- Four of these carry the towing module of a driverless tugger above its chassis.
- Lower neighbour: a 6 mm steel plate. Upper neighbour: a 6 mm steel deck. Their facing sides are 135 mm apart.
- Each plate has one 11 mm hole on the post's axis, and can be reached with a key only from its far side.
- The posts stand 280 mm apart across the vehicle and 600 mm along it.
- Worst load on one: about 1.4 kN in compression, with 165 N sideways at the top from towing.
- The module must come off again for repairs.
- Needed: 800 a year. Dry indoor air.

Because both plates are reached only from outside, the post takes a screw in each end: M10, threaded 20 mm deep. A 20 mm screw through 6 mm of plate engages 14 mm.

Bright round bar of 30 mm needs only facing, drilling and tapping, so I turn it from free-cutting steel; at 800 a year the cycle time counts. The facing sets the 135 mm length, which must agree among the four or the deck rocks.

Strength is no issue. Even as a plain cantilever, 165 N × 135 mm = 22 N m over about 2,600 mm³ is 9 MPa. The diameter gives a broad ring of contact round the 11 mm hole, so that the clamped joint resists tilting. Both ends have a 0.5 mm chamfer. The steel is blackened.

The part in OpenSCAD (millimetres):

```openscad
// Waist post.

$fn = 96;

PITCH = 1.5;      // M10
TAP_DRILL = 8.5;  // M10
LEAD_IN = 0.5;  // chamfer round the post's two ends; each thread's cut also starts this far outside the face
BRIDGE_Z = 108;
BRIDGE_T = 6;
BRIDGE_TOP = BRIDGE_Z + BRIDGE_T;
POST_D = 30;
POST_THREAD = [10, 20];  // diameter, depth
HOOD_Z = 255;
DECK_T = 6;
DECK_Z = HOOD_Z - DECK_T;
POST_HIGH = DECK_Z - BRIDGE_TOP;

// A turned piece, from the (diameter, z) corners of its half section.
module turned(profile) {
    rotate_extrude()
        polygon([for (p = profile) [p[0] / 2, p[1]]]);
}

// A blind thread that runs down from z = 0, with three pitches of drilled hole and the drill's point under it.
module tapped(d, depth) {
    core = TAP_DRILL;
    floor_z = -depth - 3 * PITCH;
    turned([
        [0, LEAD_IN],
        [d, LEAD_IN],
        [d, -depth],
        [core, -depth],
        [core, floor_z],
        [0, floor_z - core / 2 / tan(59)]
    ]);
}

module post() {
    difference() {
        turned([
            [0, 0],
            [POST_D - 2 * LEAD_IN, 0],
            [POST_D, LEAD_IN],
            [POST_D, POST_HIGH - LEAD_IN],
            [POST_D - 2 * LEAD_IN, POST_HIGH],
            [0, POST_HIGH]
        ]);
        translate([0, 0, POST_HIGH])
            tapped(POST_THREAD[0], POST_THREAD[1]);
        rotate([180, 0, 0])
            tapped(POST_THREAD[0], POST_THREAD[1]);
    }
}

post();
```
